Stations in mm from a servo motor's mounting face, plus toward the machine. The rotating member carries:
a 1:10 taper, 32 mm at +22, to +80, with a 7 x 28 Woodruff key at +48, then M20 x 1.5 to +102;
a 35 mm lip seal, -2 to +5;
a 40 mm bore bearing, -8 to -26, located both ways;
a brake hub, 48 mm bore, -67 to -87, with an 8 x 7 x 18 key;
a rotor pack, 40 mm bore, -110 to -272, driven from -116 to -266 by 6 mm wide tongues 2 mm deep and clamped by an M40 x 1.5 nut 9 mm wide;
a 25 mm bore bearing, -303 to -318;
an encoder coupling with a 3.8 mm tongue, 3.5 mm high, at -324; spring fingers on the tongue, 4.15 mm across when free, take up the play in a 4 mm slot.
It takes 66 N m, 4,400 N across at +48 and 1,300 N rearward, at 2,000 rpm. 5,000 a year.

Everything has to slide on from one end or the other, so the diameters fall both ways from a 54 mm collar between brake hub and rotor pack. The collar is the stop for both.

C45 turns and grinds well and is strong enough. The weakest section in bending is the 34.5 mm undercut behind the seal: 4,400 N x 51 mm over 4,030 mm³ gives 56 MPa.

The seal's lip runs at 3.7 m/s and needs at least 45 HRC under it; plain C45 has about 200 HB, which is under 20 HRC, and would wear into a groove and leak. So the 35 mm land is induction-hardened to 45 HRC or more from +1 to +9, and then ground. C45 reaches about 55 HRC this way, and the hard band ends 2 mm short of the undercut, to keep its edge out of the weakest section.

The front bearing seat is ground to 40.002 to 40.018 mm, always tight, because a side load that stands still while the shaft turns would make a loose inner ring creep. A 47 mm shoulder and a circlip hold the ring. The hub seat is ground 0.025 to 0.045 mm over 48. Each ground shoulder has a run-out for the wheel, as wide as the circlip groove, so one tool cuts them all.

The rotor keyway is 2.3 mm deep and open to the rear, so the sheets thread on. The 4 mm coupling slot is milled last, since it removes the rear centre that the grinding needs.

The model, in CadQuery:

```python
"""Shaft."""

import math
import cadquery as cq

FRONT_LENGTH, RING_LENGTH, STACK_LENGTH, REAR_LENGTH = 82, 34, 150, 70
STACK_FRONT = -FRONT_LENGTH - RING_LENGTH
STACK_REAR = STACK_FRONT - STACK_LENGTH
REAR_FACE = STACK_REAR - REAR_LENGTH
LEAD = 0.5  # lead-in chamfers
SEAL = (35, 62, 7)  # bore, outside, width
FRONT_BEARING = (40, 80, 18)  # 6208
FRONT_SEAT = -8
FRONT_RING = FRONT_SEAT - FRONT_BEARING[2]
REAR_BEARING = (25, 52, 15)  # 6205
REAR_SEAT = 16
WAVE_GAP = 2
PLATE_T = 6
CORE_D = 40
CORE_NUT = (58, 9)
DRIVE_W = 6
DRIVE_DEPTH = 2.3
TAPER_D, TAPER_START, TAPER_END, TAPER = 32, 22, 80, 1 / 10  # standard taper end
TIP_D = 20
TIP_END = 102
RELIEF, RELIEF_W = 2.3, 3.15  # behind both threads
SEAL_RAMP, SEAL_END, UNDERCUT = 15, 12, 0.5  # the seal's land is induction-hardened to 45 HRC or more from +1 to +9, then ground
CLIP_LAND = -3
CLIP_D = 37.5
CLIP_W = 1.85
SHOULDER_D, HUB_BORE, COLLAR_D, NECK_D = 47, 48, 54, 31
NECK_FILLET = 2
BEARING_GRIP = 0.01  # tight seats
HUB_FRONT = -67
HUB_LENGTH = 20
HUB_KEY = (8, 7, 18)  # DIN 6885 A
HUB_KEY_SINK = 4
WOODRUFF_D = 28
WOODRUFF_W = 7
WOODRUFF_Z = 48
WOODRUFF_FLOOR = 6.2
REAR_RING = REAR_FACE + REAR_SEAT + WAVE_GAP
SHAFT_REAR = -324
CENTRE_D = 3.5
CROSS_D = 24
SLOT_W = 4
SLOT_DEPTH = 4

ROTOR_SEAT, HUB_REAR = STACK_FRONT + PLATE_T, HUB_FRONT - HUB_LENGTH
CORE_NUT_SEAT = STACK_REAR - PLATE_T
CORE_END = CORE_NUT_SEAT - CORE_NUT[1] - 4
TAPER_SMALL = TAPER_D - (TAPER_END - TAPER_START) * TAPER
FRONT_JOURNAL, REAR_JOURNAL, HUB_JOURNAL = FRONT_BEARING[0] + BEARING_GRIP, REAR_BEARING[0] + BEARING_GRIP, HUB_BORE + 0.03
# (diameter, z) along the shaft
SHAFT_FRONT_SIDE = [(TIP_D - 2.4, TIP_END), (TIP_D, TIP_END - 1.2), (TIP_D, TAPER_END), (TAPER_SMALL, TAPER_END), (TAPER_D, TAPER_START), (TAPER_D, SEAL_RAMP), (SEAL[0], SEAL_END),
                    (SEAL[0], CLIP_LAND), (FRONT_JOURNAL - 1, CLIP_LAND), (FRONT_JOURNAL, CLIP_LAND - LEAD), (FRONT_JOURNAL, FRONT_RING), (SHOULDER_D - 1, FRONT_RING),
                    (SHOULDER_D, FRONT_RING - LEAD), (SHOULDER_D, HUB_FRONT + 3), (HUB_JOURNAL, HUB_FRONT + 1), (HUB_JOURNAL, HUB_REAR), (COLLAR_D - 1, HUB_REAR), (COLLAR_D, HUB_REAR - LEAD)]
SHAFT_REAR_SIDE = [(COLLAR_D, ROTOR_SEAT + LEAD), (COLLAR_D - 1, ROTOR_SEAT), (CORE_D, ROTOR_SEAT), (CORE_D, CORE_END + 1.2), (CORE_D - 2.4, CORE_END), (NECK_D, CORE_END),
                   (NECK_D, REAR_RING + REAR_BEARING[2] + LEAD), (NECK_D - 1, REAR_RING + REAR_BEARING[2]), (REAR_JOURNAL, REAR_RING + REAR_BEARING[2]), (REAR_JOURNAL, REAR_RING - LEAD),
                   (CROSS_D, REAR_RING - 1.5), (CROSS_D, SHAFT_REAR + LEAD), (CROSS_D - 1, SHAFT_REAR)]
FRONT_GROOVES = [(SEAL[0] - UNDERCUT, CLIP_LAND), (CLIP_D, FRONT_SEAT), (FRONT_BEARING[0] - UNDERCUT, FRONT_RING), (HUB_BORE - UNDERCUT, HUB_REAR)]
REAR_GROOVES = [(REAR_BEARING[0] - UNDERCUT, REAR_RING + REAR_BEARING[2] - CLIP_W), (CORE_D - UNDERCUT, ROTOR_SEAT - CLIP_W)]
TIP_RELIEF, CORE_RELIEF = (TIP_D - RELIEF, TAPER_END), (CORE_D - RELIEF, CORE_NUT_SEAT)
CENTRE_DEPTH = CENTRE_D / 2 / math.tan(math.radians(30))
HUB_KEY_Z, HUB_KEY_FLOOR = HUB_FRONT - HUB_LENGTH / 2, HUB_BORE / 2 - HUB_KEY_SINK
WOODRUFF_CENTRE, WOODRUFF_SEAT_W = WOODRUFF_FLOOR + WOODRUFF_D / 2, WOODRUFF_W - 0.02  # P9 seat

part = (
    cq.Workplane("XZ")
    .polyline([(0, TIP_END - CENTRE_DEPTH), (CENTRE_D / 2, TIP_END), *[(d / 2, z) for d, z in SHAFT_FRONT_SIDE + SHAFT_REAR_SIDE], (0, SHAFT_REAR)])
    .close()
    .revolve(360, (0, 0, 0), (0, 1, 0))
)
# root of the neck
part = (
    part.edges("%CIRCLE")
    .filter(lambda e: abs(e.radius() - NECK_D / 2) < 1e-3 and abs(e.Center().z - CORE_END) < 1e-3)
    .fillet(NECK_FILLET)
)

for d, z, width in [(*TIP_RELIEF, RELIEF_W), (*CORE_RELIEF, RELIEF_W)] + [(d, z, CLIP_W) for d, z in FRONT_GROOVES + REAR_GROOVES]:
    part = part.cut(cq.Workplane("XY", origin=(0, 0, z)).circle(COLLAR_D).circle(d / 2).extrude(width))

# seat of the brake hub's key
part = part.cut(
    cq.Workplane("YZ", origin=(HUB_KEY_FLOOR, 0, HUB_KEY_Z))
    .slot2D(HUB_KEY[2], HUB_KEY[0], 90)
    .extrude(HUB_KEY[1])
)
# keyway of the rotor sheets, open to the rear
part = part.cut(
    cq.Workplane("YZ", origin=(CORE_D / 2 - DRIVE_DEPTH, 0, (STACK_FRONT + CORE_END) / 2))
    .slot2D(STACK_FRONT - CORE_END + DRIVE_W, DRIVE_W, 90)
    .extrude(DRIVE_W)
)
# Woodruff seat under the taper, and the slot that drives the encoder
part = part.cut(
    cq.Workplane("YZ", origin=(0, -WOODRUFF_CENTRE, WOODRUFF_Z))
    .circle(WOODRUFF_D / 2)
    .extrude(WOODRUFF_SEAT_W / 2, both=True)
)
part = part.cut(cq.Workplane("XY", origin=(0, 0, SHAFT_REAR)).box(SLOT_W, 2 * CROSS_D, 2 * SLOT_DEPTH))

result = part
```
